- For lifting a 5.8 kg battery straight up out of a drone, in gloves; allow 170 N for a jerk.
- Stands on the battery's flat lid, which is 46 mm wide on top.
- Fixing: M4 × 10 screws come up through the 2.2 mm lid at 65 mm either side of the centre.
- The lid has a finger well between them, 104 mm long at the top and 16 mm deep. From the well's floor to the grip there must be at least 30 mm.
- A thumb latch begins 94 mm from the centre at one end and must stay free.
- Overall height above the lid: at most 30 mm.
- Outdoors, −20 to 55 °C.
- Quantity: 200 a year.

The well gives 16 mm of finger room, so the bar needs at least 14 mm above the lid; I give it 16. With a bar 8 mm thick the handle stands 24 mm high.

It is a flat profile, laser-cut from 8 mm 6061 plate, so there is no bending and no joint. The feet are then drilled and tapped from below. The thread is 9 mm deep and the screw reaches 7.8 mm into it.

Taken as a plain beam between the screws, the bar sees 170 N × 130 mm / 4 = 5.5 N m. On an 8 × 8 mm section that is 65 MPa, well below the yield of about 240.

Each foot is 16 mm long, and the legs lean inward from it. That leaves metal on both sides of the thread and an opening about 100 mm long under the bar. The whole handle is 150 mm long and ends 19 mm before the latch.

The part in build123d (millimetres):

```python
"""Battery handle, drawn lying on its side: x runs along it from the centre, y up from the lid, z across its width."""

from build123d import *

HANDLE = (8, 150, 24, 8)  # wide, long, high, thick
HANDLE_FOOT, HANDLE_SCREW_Y, HANDLE_THREAD_DEPTH = 16, 65, 9


def outline(corners, plane=Plane.XY):
    """A sketch through corners (x, y), or (x, y, radius) where a corner is rounded."""
    points = [c[:2] for c in corners]
    if sum(a[0] * b[1] - a[1] * b[0] for a, b in zip(points, points[1:] + points[:1])) < 0:
        points.reverse()
    with BuildSketch(plane) as sketch:
        Polygon(*points, align=None)
        for x, y, radius in (c for c in corners if len(c) == 3):
            fillet(sketch.vertices().sort_by_distance((x, y, 0))[0], radius)
    return sketch.sketch


def both_sides(half):
    """The corners of a symmetric outline, from those on its +x side."""
    return [*half, *((-c[0], *c[1:]) for c in reversed(half) if c[0])]


def toward(origin, direction):
    """A place whose z axis has that direction: the mouth of a hole, or the seat of a screw."""
    return Plane(origin=origin, z_dir=direction).location


wide, long, high, thick = HANDLE
with BuildPart() as handle:
    extrude(outline(both_sides([(long / 2, 0), (long / 2 - 14, high, 6)])), wide)
    extrude(outline(both_sides([(long / 2 - HANDLE_FOOT, 0), (long / 2 - HANDLE_FOOT - 8, high - thick, 5)])), wide, mode=Mode.SUBTRACT)
    with Locations(*[toward((side * HANDLE_SCREW_Y, 0, wide / 2), (0, -1, 0)) for side in (-1, 1)]):
        Hole(4 / 2, HANDLE_THREAD_DEPTH)
        Hole(3.3 / 2, HANDLE_THREAD_DEPTH + 1.2)

result = handle.part
```
